This hollow arm joins a drone's body to a folding joint and carries the rotor beyond it. Measured from its root end, a 35 mm clamp grips it from 3.5 to 52.5 mm, and a rubber boot seals on the same diameter up to 74.5 mm. An M3 keeper screw enters from above at 8 mm. A rubber bung 31.5 mm across is squeezed into the bore 12 to 18 mm in. At the far end, 228 mm out, the joint's 23.85 mm spigot is bonded in to a depth of 36 mm, with a 3 mm pin from above at 208 mm. A locking collar with a 29.2 mm bore slides over the outer part and must stop 160 mm from the root. The rotor lifts with up to 98 N, 560 mm from the root. A 9.2 mm cable bundle runs inside. Outdoors, wet with spray; 4,000 a year.

Bending decides the section. At the clamp's mouth the moment is 98 N x 0.5075 m = 49.7 N m. A tube of 35 mm with a 30 mm bore has a section modulus of 1,937 mm³, so the stress is 26 MPa. Where the collar stops, 39.2 N m acts on 29 mm with a 24 mm bore, which gives 31 MPa. Both are low for 6061-T6 under a load that never stops varying.

The arm is turned from thick tube, because its outside has a cylinder, a taper and a step. It stays at 35 mm until 76 mm, just past the boot, then tapers to 31 mm at 160 mm. There it drops to 29 mm, and that shoulder stops the collar.

The bore is 30 mm at the root, which squeezes the bung. It narrows between 69 and 75 mm to the spigot's 24 mm. A chamfer at the root's mouth eases the bung in. Anodising protects against spray.

CAD program (OpenSCAD, mm):

```openscad
// Inner arm.

$fn = 96;

M3 = 3;
LEAD_IN = 0.5;
CLAMP_AT = [98, 138];
ROOT_R = 90;
ROOT_D = 35;
ROOT_BORE = 30;
ROOT_BORE_L = 75;
TAPER_FROM = 166;
TAPER_TO = 250;
TAPER_D = 31;
INNER_D = 29;
INNER_BORE = 24;
INNER_END = 318;
KEY_R = 298;
KEY_D = 3;

// Half section: [radius, distance along the arm]
module inner_arm_profile() {
    end = INNER_END - ROOT_R;
    start = TAPER_FROM - ROOT_R;
    stop = TAPER_TO - ROOT_R;
    outside = [
        [ROOT_D / 2 - LEAD_IN, 0],
        [ROOT_D / 2, LEAD_IN],
        [ROOT_D / 2, start],
        [TAPER_D / 2, stop],
        [INNER_D / 2, stop],
        [INNER_D / 2, end - LEAD_IN],
        [INNER_D / 2 - LEAD_IN, end]
    ];
    inside = [
        [INNER_BORE / 2, end],
        [INNER_BORE / 2, ROOT_BORE_L],
        [ROOT_BORE / 2, ROOT_BORE_L - 6],
        [ROOT_BORE / 2, LEAD_IN],
        [ROOT_BORE / 2 + LEAD_IN, 0]
    ];
    polygon(concat(outside, inside));
}

module arm() {
    difference() {
        rotate([0, 90, 0])
            rotate_extrude()
                inner_arm_profile();

        // Clamp screw and key holes, through the upper wall only
        for (hole = [[CLAMP_AT[0], M3], [KEY_R, KEY_D]])
            translate([hole[0] - ROOT_R, 0, 0])
                cylinder(d = hole[1], h = ROOT_D);
    }
}

arm();
```
